At the front end of a magnet rotor we need a ring from which metal can be removed to balance it. The shaft's seat is steel, 34 r6, and a 38 mm collar stands 4 mm in front of the magnets, and the ring must fill that gap. The magnets reach 56 mm across; a wound band lies over them and runs on over 2 mm of the ring. The stator's bore is 58 mm. The rotor weighs 2.5 kg, turns at 6,000 rpm and must come within 10 g mm of balance. The ring must not shift at 140 °C, nor bridge the magnets' field. One per motor, 12,000 a year.

Bronze doesn't carry the magnets' field round their ends, as a steel ring would, and it drills easily. A flat ring is quick to press from powder and sinter; only the bore is finished afterwards.

Bronze grows more than the steel shaft, by about 0.00022 mm/K on 34 mm. With a plain 34 H7 bore the loosest fit, 0.009 mm, would be gone after 41 K. The bore is therefore 33.97 H7, which gives 0.039 to 0.080 mm and leaves about 0.012 mm at 140 °C.

The outside is 56 mm, level with the magnets, so the band runs on without a step. The thickness is 4 mm. Chamfers of 0.5 mm at both mouths help the hot ring onto its seat. The balancing holes are drilled in the finished rotor, where each one is needed.

The model, in CadQuery:

```python
"""Balance ring. The finished rotor is trimmed to G2.5 by drilling the two rings; these holes differ from one to the next, and are left off."""

import cadquery as cq

LEAD_IN = 0.5
HUB_BORE = 34
PILOT_D = 33.5  # the shaft's smaller seat at the rotor's rear end, for the other balance ring
MAGNET_D = 56
RING_T = 4
RING_UNDERSIZE = 0.03  # bronze grows more than the shaft, so both rings are bored this much under the nominal size of their seats
RING_BORES = (HUB_BORE - RING_UNDERSIZE, PILOT_D - RING_UNDERSIZE)  # front, rear


bore = RING_BORES[0]

ring = (
    cq.Workplane("XY")
    .circle(MAGNET_D / 2)
    .circle(bore / 2)
    .extrude(RING_T)
    .edges(cq.selectors.RadiusNthSelector(0))
    .chamfer(LEAD_IN)  # a chamfer at each mouth
)

result = ring
```
